- Four legs carry the vacuum chamber of a film-cleaning machine above its base frame; the yearly need is 80.
- Below: each stands on the middle of a steel hollow beam, 100 mm wide, whose corners are rounded to 10 mm.
- Above: a steel cap, 160 × 100 × 15 mm, lies centred on the leg with its underside 220 mm over the beam. The chamber is bolted down through M12 threads in the cap, 60 mm to each side of the leg's axis. The screws may reach the cap's underside.
- Beside: a shelf edge passes 48.5 mm from the axis of each left-hand leg.
- Load: chamber, web path, doors and a roll are estimated at 2.8 t. If the seats are uneven, two legs bear it: 2800 × 9.81 / 2 = 13.7 kN each.
- The machine stands indoors.

This is a short column that must pass 13.7 kN into a hollow beam without denting it.

- **Stock:** S235 square tube, 80 × 80 × 5 mm, sawn to 220 mm. It needs no shaping and welds to beam and cap.
- **Width:** between its rounded corners the beam has 100 − 2 × 10 = 80 mm of flat. The leg uses all of it, which brings its side walls close to the beam's own, where the top is stiffest. The shelf edge stays 8.5 mm clear.
- **Screws:** the M12 holes begin 54 mm from the axis and the leg ends at 40 mm. That leaves 14 mm for the weld under the cap, and keeps the screw tips outside the tube.
- **Stress:** 13,700 N / (1,436 − 6 × 5) mm² = 9.7 MPa at the vent hole, so strength does not set the size.
- **Vent:** one 6 mm hole in the rear wall, 30 mm above the beam.

The part in CadQuery (millimetres):

```python
"""Chamber leg."""

import cadquery as cq

SILL_Z = 105
CH_Z = 1230
BEAM_H = 160
BEAM_WALL = 5
BEAM_TOP = SILL_Z + BEAM_H
LEG = 80
LEG_VENT = 6
PAD_T = 15
CH_H = 1260
WALL = 15
RIB_H = 70
SEAT_Z = CH_Z - CH_H / 2 - WALL - RIB_H - PAD_T


def box_tube(wide, high, wall, length):
    """A cold-formed hollow section along z."""
    outer = cq.Workplane("XY").rect(wide, high).extrude(length).edges("|Z").fillet(2 * wall)
    bore = (
        cq.Workplane("XY")
        .rect(wide - 2 * wall, high - 2 * wall)
        .extrude(length)
        .edges("|Z")
        .fillet(wall)
    )
    return outer.cut(bore)


leg = (
    box_tube(LEG, LEG, BEAM_WALL, SEAT_Z - PAD_T - BEAM_TOP)
    .faces(">Y")
    .workplane(origin=(0, LEG / 2, 30))
    .hole(LEG_VENT, BEAM_WALL)
)

result = leg
```
